A robot hand's thumb leaves the palm through a large opening, which must be kept free of dust and lint. Datum: z from the wrist, x across with the thumb at minus, y out of the palm.

The opening takes the palm's thumb-side corner from z = 16.6 to 73.5, back to y = -10.9 and across to x = 5. The thumb swings 90 degrees about an axis along z at (-13, 8.5), from the palm's plane to square with it. Unbent, it rises 16 degrees toward the fingertips. It bends 59 degrees further that way about a hinge 16.4 mm out from that axis, at z = 38.

Round the opening the covers leave a 0.6 mm gap over a fixed ring, which reaches 1.6 mm under them. The ring breaks off beside the index finger's motor, below y = 7 and above z = 45.5. That motor is 12 mm in diameter, and its axis runs from (-24.2, -4.0, 47.6) to (-28.7, -7.1, 79.6). The thumb's bracket stands round the swing axis with a radius of 6 mm, from z = 18 up. On the thumb, 21 mm beyond the hinge, a sleeve 18.6 x 18.7 mm has a barb 0.5 mm high and 1 mm long. Add no more than 0.05 N m to either motion. It must be replaceable without glue. 1,500 a year.

With 0.05 N m allowed, the skin must unfold rather than stretch. I mould it in silicone of 40 Shore A with a wall of 0.65 mm. Five folds, up to 8 mm deep, store the length that the swing and the bend draw out, and their depth varies round the thumb to suit. I estimate 6% of stretch at the worst corner and 0.03 N m, both to be tested. The folds are undercut, so the mould needs slides round a loose core.

Both ends hold without glue. At the palm a lip 0.8 mm thick goes into the 0.6 mm gap, so the covers squeeze it by 0.2 mm. It reaches 2.7 mm under them, and a bead on its edge hooks behind the ring. At the thumb the mouth is 0.3 mm smaller all round than the sleeve, and snaps behind the barb.

The wall is cut back where the index finger's motor and the thumb's bracket come close.

Beside that motor the inner lip can't seal by itself. Over about 40 mm of the opening's edge there is no ring, so nothing presses the lip. Over about 19 mm of that the lip is missing too, as the room between motor and cover shrinks from about 1.5 mm to 0.2 mm there: the skin ends 0.05 mm short of the cover's edge, and dust and lint could get in. So the skin has a second lip along those 40 mm, 0.6 mm thick and 3 mm wide, which lies on the outside of the cover. Where the inner lip is there, the slot between the two is 1.1 mm wide, and grips the cover's 1.3 mm edge with 0.2 mm of squeeze. A thin blade on one of the mould's slides forms that slot. Where the inner lip is missing, the outer lip covers the joint alone. It is moulded 0.1 mm deeper than the cover's face, so that it leans on the cover; whether it stays down there as the thumb moves is to be tested.

CAD program (FreeCAD, mm):

```python
"""Bellows."""

import FreeCAD as App
import Part
from FreeCAD import Vector
import math

PALM_ROWS = [
    (11.5, 17.3, 19.2, 2.0, 2.0, 0.00, 19.2, 2.0),
    (13.5, 19.7, 19.7, 2.0, 2.0, 0.00, 19.7, 2.0),
    (15.0, 21.5, 19.8, 2.1, 2.1, 0.00, 20.0, 2.1),
    (18.0, 24.4, 19.8, 2.3, 2.4, 0.00, 20.3, 2.3),
    (21.0, 26.2, 19.8, 2.5, 2.9, 0.00, 20.4, 2.5),
    (27.0, 28.8, 19.7, 2.9, 3.7, 0.01, 20.3, 2.7),
    (33.0, 30.5, 19.7, 3.2, 4.3, 0.02, 20.0, 2.8),
    (42.0, 32.2, 19.6, 3.4, 4.8, 0.03, 19.4, 2.9),
    (53.0, 33.6, 19.4, 3.6, 5.2, 0.05, 18.6, 2.9),
    (65.0, 34.8, 19.0, 4.2, 5.6, 0.08, 17.8, 3.0),
    (76.0, 36.0, 18.5, 5.6, 6.0, 0.11, 16.2, 3.2),
    (85.0, 36.8, 17.8, 6.0, 6.0, 0.14, 11.8, 3.8),
    (93.0, 37.4, 16.6, 6.0, 6.0, 0.19, 7.5, 4.0),
    (107.5, 38.0, 14.3, 6.0, 6.0, 0.23, 5.0, 4.0),
]
HOLLOW_ROWS = [(11.5, 60, 60), (22, 36, 48), (34, 22, 36), (44, 14.6, 29), (52, 10.8, 25.5), (58, 9.6, 23.6), (63, 9.4, 22), (68, 9.8, 20), (74, 11.4, 17.5), (80, 13.4, 17.2), (90, 20, 22), (107.5, 30, 30)]
MOUND_X = (3, -13)  # from the hollow to the top of the mound
PALM_STEP = 2  # between the sections of the skin
DRAFT = 1.5
FLUTE_ROWS = [(11.5, 7.5, 18, 0), (26, 8, 19, 0), (42, 9, 22, 0.7), (60, 9.8, 25.5, 1.2), (80, 10.3, 29, 1.2), (94, 10.5, 30.5, 0.3), (107.5, 10.6, 31.5, 0)]
NOTCHES = [(-20.3, 90.6, 2.6, -3, 100.2, 103.6), (-0.1, 92.5, 2.3, 0, 103.6, 102.8), (20.3, 88.2, 2.3, 3.5, 102.4, 98.2)]
DIMPLE_DEPTH, DIMPLE_WIDTH = 7.5, 3.7  # the back dives into each notch
THUMB_OPENING = (16.6, 73.5)  # from z, to z
OPENING_BACK = [(0, 16.6), (-5.5, 18.6), (-9, 25), (-10.4, 34), (-10.9, 46), (-10.1, 60), (-7.2, 70), (0, 73.5)]  # y, z
OPENING_PALM = [(-16, 16.6), (-5, 18.5), (2.6, 26), (5, 40), (3.4, 56), (0.4, 66.5), (-6, 72), (-15, 73.4), (-24, 73.5)]  # x, z
FINGERS = {
    "Index": ((-29.6, -1.0, 94.4), -7.1, -9, 11.5, 32, "Index"),
    "Middle": ((-10.0, -3.4, 98.5), -2.5, -3, 10, 37, "Long"),
    "Ring": ((10.0, -3.4, 97.5), 2.5, 3, 11, 35, "Long"),
    "Little": ((29.4, -1.2, 92.2), 7.5, 9.5, 12, 29, "Little"),
}
MODULE = 0.4
WHEEL_TEETH = 25
WORM_PITCH_D = 5
LEAD_ANGLE = math.degrees(math.asin(MODULE / WORM_PITCH_D))
WORM_LEAD = math.pi * MODULE / math.cos(math.radians(LEAD_ANGLE))
WHEEL_PITCH_R = WHEEL_TEETH * WORM_LEAD / (2 * math.pi)
WORM_Y = -round(WHEEL_PITCH_R + WORM_PITCH_D / 2, 2)
OPEN_ANGLE = 17  # between an open finger and its block, whose motor leans away from the back shell
MOTOR_D, MOTOR_L, MOTOR_FACE = 12, 32.5, -14.1
SWING_AXIS, THUMB_SPREAD, THUMB_RISE = (-13, 8.5), 44, 16
FLEX_OUT = 16.4
FLEX_Z = 38
THUMB_ROWS = [(20.5, 9.3, -12.3, 6.4, -3, 3.0, 3.0), (31.6, 9.15, -11.9, 6.2, -3, 2.9, 3.2), (42.6, 8.5, -10.8, 5.2, -2.8, 2.8, 4.0), (56.6, 7.6, -9.6, 4.2, -2.2, 2.8, 4.0)]
CUFF = (21, 31.6, 41.6, 4.2)
BRACKET_Z = (18, 36)
JAW_R = 6
BELLOWS_RINGS = [(-21, -9, 1, 12, 21, 66, 0), (-29.5, -7, -3, 25, 18.5, 68, 0), (-34.4, 1, -10.6, 32.8, 19.3, 67, -9), (-38.4, 9, -19.8, 37, 20, 62, -12),
                 (-42.2, 17, -24.8, 39.8, 23.2, 53.6, -9), (-45.6, 23.4, -29.8, 41.5, 27, 52, 0), (-49, 28.6, -34.4, 43.7, 31.1, 52, 16)]
FOLD_DEPTHS = [(0, 0, 0, 0), (3.6, 4, 7, 0.3), (4.8, 8, 5.1, 2.9), (5.8, 6.6, 4.9, 5.3), (3.4, 2.9, 3.5, 4.6), (0.3, 0, 0.3, 1), (0, 0, 0, 0)]
BELLOWS_WALL = 0.65  # of silicone, 40 Shore A
MOUTH_GRIP, BARB = 0.3, (0.5, 1)  # the bellows' mouth is stretched over the cuff, behind a barb of this height and length
LIP_W, LIP_DEPTH, BEAD_DEPTH = 2.7, (1.2, 2), 2.9
RING_W = (1.6, 1.6)
RING_GAP, LIP_GAP = (7, 45.5), (-3.6, 56)  # ring and lip break off beside the index finger's motor: below this y, above this z
# Where the ring breaks off, an outer lip lies on the covers: its reach, the depths of its faces from the skin, and the width of its root on the bellows
OUTER_LIP_W, OUTER_LIP_DEPTH, OUTER_LIP_ROOT = 3, (-0.5, 0.1), 1.6


def between(rows, s):
    """The row at s, on curves that pass through the given rows and never overshoot them."""
    rates = [[(v - u) / (b[0] - a[0]) for u, v in zip(a, b)] for a, b in zip(rows, rows[1:])]
    slopes = [rates[0], *([2 * p * q / (p + q) if p * q > 0 else 0 for p, q in zip(a, b)] for a, b in zip(rates, rates[1:])), rates[-1]]
    k = min(max(sum(r[0] <= s for r in rows) - 1, 0), len(rows) - 2)
    h = rows[k + 1][0] - rows[k][0]
    t = (s - rows[k][0]) / h
    return [(1 + 2 * t) * (1 - t) ** 2 * a + t * (1 - t) ** 2 * h * p + t * t * (3 - 2 * t) * b + t * t * (t - 1) * h * q
            for a, b, p, q in zip(rows[k], rows[k + 1], slopes[k], slopes[k + 1])]


def oval(turn, fullness):
    """A point on a unit superellipse: fullness 2 is a circle, 6 nearly a square."""
    c, s = math.cos(turn), math.sin(turn)
    r = (abs(c) ** fullness + abs(s) ** fullness) ** (-1 / fullness)
    return r * c, r * s


def run_along(points):
    """The distance from the first point to each point, along the line."""
    run = [0]
    for a, b in zip(points, points[1:]):
        run.append(run[-1] + math.dist(a, b))
    return run


def spaced(points, count):
    """count + 1 points at even steps along a fine line of points."""
    run, spots, i = run_along(points), [], 0
    for k in range(count):
        s = run[-1] * k / count
        while run[i + 1] <= s:
            i += 1
        t = (s - run[i]) / (run[i + 1] - run[i])
        spots.append(tuple(u + (v - u) * t for u, v in zip(points[i], points[i + 1])))
    return [*spots, points[-1]]


def spline(points, **options):
    """A smooth edge through the points."""
    curve = Part.BSplineCurve()
    curve.interpolate(Points=points, **options)
    return curve.toShape()


def ring(points):
    """A closed smooth section."""
    parameters = [float(i) for i in range(len(points) + 1)]
    return Part.Wire([spline([Vector(*p) for p in points], PeriodicFlag=True, Parameters=parameters)])


def smooth_loft(sections):
    """A smooth solid through the sections, of degree 8 at most."""
    return Part.makeLoft(sections, True, False, False, 8)


def limb(rows, count=16):
    """A finger's skin along Z through rows (z, half width, back, gripping side, widest line, two fullnesses)."""
    run = run_along([r[:2] for r in rows])
    table, sections = [(s, *r) for s, r in zip(run, rows)], []
    for k in range(count):
        _, z, half, back, front, mid, n_back, n_front = between(table, run[-1] * k / (count - 1))
        fine = []
        for i in range(241):
            turn = math.pi / 2 + i * math.pi / 120
            n, depth = (n_front, front - mid) if math.sin(turn) > 0 else (n_back, mid - back)
            u, v = oval(turn, n)
            fine.append((half * u, mid + depth * v, z))
        sections.append(ring(spaced(fine, 24)[:-1]))
    return smooth_loft(sections)


def back_relief(x, z):
    """How far the flutes and the dimples at the notches lie under the plain back."""
    _, inner, outer, depth = between(FLUTE_ROWS, z)
    a = abs(x)
    phase = 0.5 + a / (2 * inner) if a < inner else min((a - inner) / (outer - inner), 1)
    flute = depth * (math.hypot(math.sin(math.pi * phase), 0.22) - 0.22) / 0.8
    dimples = 0
    for nx, nz, radius, lean, *_ in NOTCHES:
        up = z - nz - radius
        away = math.hypot(x - nx - max(up, 0) * math.tan(math.radians(lean)), min(up, 0) * 0.72)
        dimples += DIMPLE_DEPTH * math.exp(-(away / DIMPLE_WIDTH) ** 2)
    return flute + dimples


def hollowed(x, y, z):
    """The palm's height y, pressed down smoothly to its hollow."""
    t = min(max((MOUND_X[0] - x) / (MOUND_X[0] - MOUND_X[1]), 0), 1)
    _, hollow, mound = between(HOLLOW_ROWS, z)
    ceiling = hollow + (mound - hollow) * t * t * (3 - 2 * t)
    return y / (1 + (y / ceiling) ** 6) ** (1 / 6)


def palm_grid(side):
    """The sections of the back (-1) or of the palm (1) as points, from the little finger's side to the thumb's."""
    grid = []
    for k in range(round((PALM_ROWS[-1][0] - PALM_ROWS[0][0]) / PALM_STEP) + 1):
        z, half, high, n_thumb, n_little, bow, deep, n_palm = between(PALM_ROWS, PALM_ROWS[0][0] + k * PALM_STEP)
        fine = []
        for i in range(301):
            u, v = oval(i * math.pi / 300, n_palm if side > 0 else n_little if i < 150 else n_thumb)
            y = hollowed(half * u, deep * v, z) if side > 0 else high * v * (1 - bow * u * u) - back_relief(half * u, z) * v * v
            fine.append(((half - y * math.tan(math.radians(DRAFT))) * u, side * y if 0 < i < 300 else 0, z))
        grid.append(spaced(fine, 24 if side > 0 else 64))
    return grid


PALM_GRIDS = {side: palm_grid(side) for side in (-1, 1)}


def unit(vector):
    return vector / vector.Length


def palm_points(side, wall):
    """The sections of the back or the palm, moved in by the wall."""
    grid, moved = PALM_GRIDS[side], []
    for k, row in enumerate(grid):
        points = []
        for i, point in enumerate(row):
            across = Vector(*row[min(i + 1, len(row) - 1)]) - Vector(*row[max(i - 1, 0)])
            along = Vector(*grid[min(k + 1, len(grid) - 1)][i]) - Vector(*grid[max(k - 1, 0)][i])
            normal = unit(across.cross(along)) * side
            points.append(tuple(Vector(*point) - Vector(normal.x, normal.y, 0) * (wall / (1 - normal.z ** 2))))
        moved.append(points)
    return moved


def palm_whole(wall=0.0):
    """Back and palm as one solid, as far up as the thumb's opening reaches."""
    rows = list(zip(palm_points(1, wall), palm_points(-1, wall)))[:35:2]
    return smooth_loft([ring([*palm[:-1], *back[:0:-2]]) for palm, back in rows])


def slab(x=(-60, 60), y=(-60, 60), z=(-60, 130)):
    """A box between limits."""
    return Part.makeBox(x[1] - x[0], y[1] - y[0], z[1] - z[0], Vector(x[0], y[0], z[0]))


def knuckle_at(name):
    centre, fan, roll = FINGERS[name][:3]
    return App.Placement(Vector(*centre), App.Rotation(Vector(0, 1, 0), fan) * App.Rotation(Vector(0, 0, 1), roll))


def block_at(name):
    return segment_at(name) * App.Placement(Vector(), App.Rotation(Vector(1, 0, 0), OPEN_ANGLE))


def segment_at(name):
    return knuckle_at(name) * App.Placement(Vector(), App.Rotation(Vector(1, 0, 0), -FINGERS[name][3]))


CARRIER_AT = App.Placement(Vector(*SWING_AXIS, 0), App.Rotation(Vector(0, 0, 1), 270 - THUMB_SPREAD))
THUMB_IN_CARRIER = App.Placement(Vector(0, -FLEX_OUT, FLEX_Z), App.Rotation(Vector(1, 0, 0), 90 - THUMB_RISE))
THUMB_AT = CARRIER_AT * THUMB_IN_CARRIER


def opening_back(gap=0.0):
    """The bezel's share of the opening for the thumb."""
    middle = sum(THUMB_OPENING) / 2
    edge = [Vector(-12, y + gap * bool(y), z + gap * (middle - z) / 28) for y, z in OPENING_BACK]
    corners = [edge[-1], Vector(-12, 2, edge[-1].z), Vector(-12, 2, edge[0].z), edge[0]]
    outline = Part.Wire([spline(edge), *Part.makePolygon(corners).Edges])
    return Part.Face(outline).extrude(Vector(-60, 0, 0))


def opening_palm(gap=0.0):
    """The palm cover's share of the opening for the thumb; it widens outward by the draft."""
    middle, sections = sum(THUMB_OPENING) / 2, []
    for y in (-1, 70):
        grow = y * math.tan(math.radians(DRAFT)) - gap
        edge = [Vector(x + grow, y, z + grow * (z - middle) / 28) for x, z in OPENING_PALM]
        corners = [edge[-1], Vector(-72, y, edge[-1].z), Vector(-72, y, edge[0].z), edge[0]]
        curve = spline(edge, InitialTangent=Vector(1, 0, 0), FinalTangent=Vector(-1, 0, 0))
        sections.append(Part.Wire([curve, *Part.makePolygon(corners).Edges]))
    return Part.makeLoft(sections, True, True)


def bellows_skin(s, angle):
    """A point of the bellows' skin, s crests from the palm, and the way inward from it. The crests are narrow and the folds wide."""
    _, x0, y0, x1, y1, z0, z1, tilt = between([(k, *r) for k, r in enumerate(BELLOWS_RINGS)], s)
    across, centre = Vector(x1 - x0, y1 - y0, 0) / 2, Vector(x0 + x1, y0 + y1, z0 + z1) / 2
    upward = (Vector(0, 0, 1) - unit(Vector(-across.y, across.x, 0)) * math.tan(math.radians(tilt))) * ((z1 - z0) / 2)
    u, v = oval(angle, 2.2 + 0.022 * s * s)
    inward = unit(unit(across) * u + unit(upward) * v) * -1
    depth = sum(d * max(math.cos(angle - k * math.pi / 2), 0) ** 2 for k, d in enumerate(FOLD_DEPTHS[int(s)]))
    return centre + across * u + upward * v + inward * (depth * (1 - math.cos(math.pi * s) ** 4)), inward


def bellows_cone(wall=0.0):
    """The folded cone of the bellows; with a wall, the room that a ball of that radius leaves as it rolls along the skin."""
    fine, last, rays = 40, len(BELLOWS_RINGS) - 1, []
    for angle in (k * math.pi / 10 for k in range(20)):
        skin, points = [bellows_skin(i / fine, angle) for i in range(last * fine + 5)], []
        for i, (point, inward) in enumerate(skin):
            near = [((p - point).dot(inward), (p - point).cross(inward).Length) for p, _ in skin[max(i - 8, 0):i + 9]]
            points.append(tuple(point + inward * max(deep + math.sqrt(wall ** 2 - off ** 2) for deep, off in near if off <= wall)))
        rays.append([*(p for k, steps in enumerate((10, 14, 18, 20, 16, 10)) for p in spaced(points[k * fine:(k + 1) * fine + 1], steps)[:-1]), points[last * fine], points[-1]])
    return smooth_loft([ring(points) for points in zip(*rays)])


def bellows_region(gap):
    """The corner of the palm that the bellows closes, less gap."""
    palm_side = opening_palm(gap).cut(slab(y=(-5, 0)))
    back_side = opening_back(gap).cut(slab(y=(0, 5)))
    return palm_side.fuse(back_side)


def beside_motor(y, z):
    return slab((-50, -20), (-30, y), (z, 90))


def cuff_skin(grow):
    return limb([(z, half + grow, back - grow, front + grow, *rest) for z, half, back, front, *rest in THUMB_ROWS], 8)


def bracket_way():
    return Part.makeCylinder(JAW_R + 0.2, 4, Vector(*SWING_AXIS, BRACKET_Z[0] - 0.2))


def outer_lip():
    """The lip on the outside of the covers, beside the index finger's motor."""
    lip = palm_whole(OUTER_LIP_DEPTH[0])
    lip = lip.common(bellows_region(-OUTER_LIP_W))
    lip = lip.common(beside_motor(*RING_GAP))
    lip = lip.cut(bellows_region(OUTER_LIP_ROOT))
    return lip.cut(palm_whole(OUTER_LIP_DEPTH[1]))


def bellows_outside():
    outside = palm_whole().fuse(bellows_cone())
    outside = outside.common(bellows_region(0.05))
    outside = outside.fuse(palm_whole(LIP_DEPTH[0]).common(bellows_region(-LIP_W)).cut(beside_motor(*LIP_GAP)))
    return outside.fuse(outer_lip())


def bellows_inside():
    barb_end = CUFF[0] + BARB[1]
    inside = bellows_cone(BELLOWS_WALL)
    inside = inside.cut(slab(z=(barb_end, 40)).transformed(THUMB_AT.toMatrix()))
    mouth = cuff_skin(-MOUTH_GRIP).fuse(cuff_skin(BARB[0]).common(slab(z=(0, barb_end - 0.02))))
    inside = inside.fuse(mouth.transformed(THUMB_AT.toMatrix()))
    bead = slab().cut(bellows_region(-RING_W[0] - 0.05)).cut(beside_motor(*RING_GAP)).cut(palm_whole(BEAD_DEPTH))
    inside = inside.fuse(palm_whole(LIP_DEPTH[1]).cut(bead))
    # the wall gives way to the index finger's motor
    motor = Part.makeCylinder(MOTOR_D / 2 + 0.1, MOTOR_L + 2, Vector(0, WORM_Y, MOTOR_FACE - MOTOR_L - 1))
    inside = inside.fuse(motor.transformed(block_at("Index").toMatrix()))
    return inside.fuse(bracket_way())  # and to the thumb's bracket


bellows = bellows_outside().cut(bellows_inside())

result = bellows
Part.show(result)
```
